- Drive-end cover of a servo motor: it bolts the motor to the machine and carries the front bearing.
- Datum: mounting face, z = 0, inward positive.
- Machine: spigot 80 j6, 3 high; four 7 holes on a 100 circle, at 45°.
- Motor housing: bore 78.5 H7, end face at z = 6, O-ring of 1.5 cord, M4 screws at (±25, ±40.5).
- Bearing: 42 x 12, from z = 6.5, held by a 42 x 1.75 circlip behind it.
- Sealing ring: 35.06 across, z = 1 to 4.5, pressed in.
- A customer's hub may sit on the shaft's shoulder at z = 0 and must run clear.
- Load at the bearing: 451 N across; along the shaft 60 N outward or 40 N inward. Torque 18 N m.
- The winding starts at z = 26. The plate has room for 105 square.
- IP64; 3,000 a year.

Ribs, hub and two spigots on one plate suit a die casting, and 3,000 a year carries the die. The material is A380.

The plate is 6 mm thick and 91 mm square, with its corners cut to a 115 mm circle. That still leaves 3.8 mm outside the bolt holes. Inside the spigot the face is sunk 1 mm, so a hub on the shaft's shoulder does not rub.

That leaves a web only 3.5 mm thick round the bearing. Six ribs stiffen it, falling from z = 17 at the hub to z = 9 at the inner spigot. The hub is 50 mm across at its end, with at least 4 mm of wall round the bearing and 2.9 mm at the circlip groove. It ends at z = 23, short of the winding.

Bearing seat and housing spigot are turned in the same holding, because together they centre the rotor. The screws are countersunk 0.2 mm below the mounting face, so the flange sits flat on the machine.

The part in build123d (millimetres):

```python
"""Flange shield."""

import math
from build123d import *

SIZE = 91  # across the flats
FLANGE_T = 6
PORT_ALONG, PORT_OUT = 25, 40.5  # the four screw places: along a face, and out from the axis
LEAD_IN = 0.5
DRAFT_OUT, DRAFT_IN = 1.6, 3  # of the die castings
CAST_R, STOCK = 1, 0.5  # their inside corners, and the stock on faces that are machined
CLEAR = {2.5: 2.7, 3: 3.4, 4: 4.5}
SINK_D = 8
SINK_BORE = 0.4
FRONT_BORE = 78.5
SPIGOT_L = 6
SPIGOT_WALL = 3
GROOVE_W = 2.1
GROOVE_DEPTH = 1.15
GROOVE_AT = 1.8
FLANGE_CORNER_D, FLANGE_CORNER_R = 115, 2
BOLT_CIRCLE, BOLT_HOLE = 100, 7
PILOT_D, PILOT_H = 80, 3
FLANGE_RECESS, FLANGE_WEB, FRONT_HUB_D, FRONT_HUB_END = 1, 4.5, 50, 23  # the web lies behind the shaft's shoulder, so that a hub seated there runs clear
RIBS, RIB_T, RIB_HIGH, RIB_LOW = 6, 2.5, 18, 10
SEAL_SEAT_D = 35
SEAL_SHOULDER_D = 33
FRONT_BEARING = (20, 27, 42, 12)
FRONT_BEARING_AT = 6.5
BORE_CLIP_GROOVE = 44.5
BORE_CLIP_SLOT = 1.85
BORE_CLIP_AT = FRONT_BEARING_AT + FRONT_BEARING[3]
BODY_PORTS = [(x * PORT_ALONG, y * PORT_OUT) for x, y in ((1, 1), (-1, 1), (-1, -1), (1, -1))]
UP = (Align.CENTER, Align.CENTER, Align.MIN)


def polar(r, angle, *z):
    return (r * math.cos(math.radians(angle)), r * math.sin(math.radians(angle)), *z)


def lean(depth, angle):
    return depth * math.tan(math.radians(angle))


BOLT_HOLES = [polar(BOLT_CIRCLE / 2, 45 + 90 * k) for k in range(4)]


def outline(points):
    """A flat face through (u, v) or (u, v, corner radius)."""
    with BuildSketch() as flat:
        Polygon(*[p[:2] for p in points], align=None)
        for u, v, radius in (p for p in points if len(p) == 3):
            fillet(flat.vertices().sort_by_distance((u, v, 0))[0], radius)
    return flat.sketch


def half_section(points):
    """The face through (radius, z) that is revolved about z."""
    return Plane.XZ * outline(points)


def spigot(bore, root, way, play=0):
    """(radius, z) of a spigot with its O-ring groove, from its root to its end."""
    r, floor = (bore - play) / 2, bore / 2 - GROOVE_DEPTH
    steps = [(r, 0), (r, GROOVE_AT), (floor, GROOVE_AT), (floor, GROOVE_AT + GROOVE_W), (r, GROOVE_AT + GROOVE_W), (r, SPIGOT_L - LEAD_IN), (r - LEAD_IN, SPIGOT_L)]
    return [(radius, root + way * z) for radius, z in steps]


def countersunk(depth):
    """The hole for a countersunk M4, from z = 0 downward."""
    r = CLEAR[4] / 2
    with BuildPart() as hole:
        revolve(half_section([(0, 0), (0, -depth), (r, -depth), (r, r - SINK_D / 2 - SINK_BORE), (SINK_D / 2, -SINK_BORE), (SINK_D / 2, 0)]), Axis.Z)
    return hole.part


FLANGE_FRONT_BORE = [(SEAL_SEAT_D / 2 + LEAD_IN, FLANGE_RECESS), (SEAL_SEAT_D / 2, FLANGE_RECESS + LEAD_IN), (SEAL_SEAT_D / 2, FLANGE_WEB), (SEAL_SHOULDER_D / 2, FLANGE_WEB)]  # (radius, z): the sealing ring's seat
FLANGE_REAR_BORE = [  # the bearing's seat, H7
    (FRONT_BEARING[2] / 2 + LEAD_IN, FRONT_HUB_END), (FRONT_BEARING[2] / 2, FRONT_HUB_END - LEAD_IN), (FRONT_BEARING[2] / 2, FRONT_BEARING_AT), (SEAL_SHOULDER_D / 2, FRONT_BEARING_AT)]
PILOT = [(PILOT_D / 2 - LEAD_IN, -PILOT_H), (PILOT_D / 2, LEAD_IN - PILOT_H), (PILOT_D / 2, 0)]
FLANGE_WAIST = FLANGE_WEB - STOCK  # where the cored bore is narrowest


def flange_casting():
    """As it leaves the die, which parts at the plate's inner face."""
    ring, pilot, hub, top, parting = FRONT_BORE / 2 - SPIGOT_WALL, PILOT_D / 2 - SPIGOT_WALL, FRONT_HUB_D / 2, FLANGE_T + SPIGOT_L, FLANGE_T + STOCK
    seat, seal, shoulder, floor = FRONT_BEARING[2] / 2 - 0.3, SEAL_SEAT_D / 2 - 0.3, SEAL_SHOULDER_D / 2 - 0.3, FRONT_BEARING_AT + STOCK
    with BuildPart() as rib:  # from the hub down to the spigot
        foot, crest = RIB_T / 2 + lean(RIB_HIGH - FLANGE_WEB, DRAFT_IN), RIB_T / 2
        side = [(foot + 1.5 * CAST_R, FLANGE_WEB - 1), (foot + 1.5 * CAST_R, FLANGE_WEB), (foot, FLANGE_WEB, CAST_R), (crest, RIB_HIGH)]
        extrude(Plane.YZ.offset(hub - 1) * outline([*side, *[(-y, *rest) for y, *rest in side[::-1]]]), ring - hub + 1.5, dir=(1, 0, 0))
        split(bisect_by=Plane((hub, 0, RIB_HIGH - 1), z_dir=(RIB_HIGH - RIB_LOW, 0, ring - hub)), keep=Keep.BOTTOM)
    with BuildPart() as casting:
        with BuildSketch(Plane.XY.offset(parting)) as plate:
            Rectangle(SIZE, SIZE)
            Circle(FLANGE_CORNER_D / 2, mode=Mode.INTERSECT)
            fillet(plate.vertices(), FLANGE_CORNER_R)
        extrude(amount=-FLANGE_T - 2 * STOCK, taper=DRAFT_OUT)
        Hole(ring + 1)
        revolve(half_section([
            (seat, FRONT_HUB_END), (seat - lean(FRONT_HUB_END - floor, DRAFT_IN - 0.5), floor, CAST_R), (shoulder, floor), (shoulder - 0.3, FLANGE_WAIST), (seal - 0.35, FLANGE_WAIST, 0.6), (seal, FLANGE_RECESS),
            (pilot - lean(PILOT_H + FLANGE_RECESS, 2 * DRAFT_IN), FLANGE_RECESS, CAST_R), (pilot, -PILOT_H), (PILOT_D / 2 + 0.3, -PILOT_H), (PILOT_D / 2 + 0.55, -STOCK, CAST_R), (PILOT_D / 2 + 2, -STOCK),
            (PILOT_D / 2 + 2, parting), (FRONT_BORE / 2 + 0.55, parting, CAST_R), (FRONT_BORE / 2 + 0.3, top), (ring, top),
            (ring - lean(top - FLANGE_WEB, DRAFT_IN + 1), FLANGE_WEB, 1.5 * CAST_R), (hub + lean(FRONT_HUB_END - FLANGE_WEB, DRAFT_IN), FLANGE_WEB, 1.5 * CAST_R), (hub, FRONT_HUB_END)]), Axis.Z)
        with PolarLocations(0, RIBS):
            add(rib.part)
    return casting.part


with BuildPart() as shield:
    add(flange_casting())
    revolve(half_section([*PILOT, (SIZE, 0), (SIZE, -PILOT_H)]), Axis.Z, mode=Mode.SUBTRACT)
    revolve(half_section([*spigot(FRONT_BORE, FLANGE_T, 1), (SIZE, FLANGE_T + SPIGOT_L), (SIZE, FLANGE_T)]), Axis.Z, mode=Mode.SUBTRACT)
    revolve(half_section([(0, FLANGE_RECESS), *FLANGE_FRONT_BORE, *FLANGE_REAR_BORE[::-1], (0, FRONT_HUB_END)]), Axis.Z, mode=Mode.SUBTRACT)
    with Locations((0, 0, BORE_CLIP_AT)):
        Cylinder(BORE_CLIP_GROOVE / 2, BORE_CLIP_SLOT, align=UP, mode=Mode.SUBTRACT)
    with Locations(*BOLT_HOLES):
        Hole(BOLT_HOLE / 2)
    with Locations(*[Location(p, (180, 0, 0)) for p in BODY_PORTS]):
        add(countersunk(FLANGE_T), mode=Mode.SUBTRACT)

result = shield.part
```
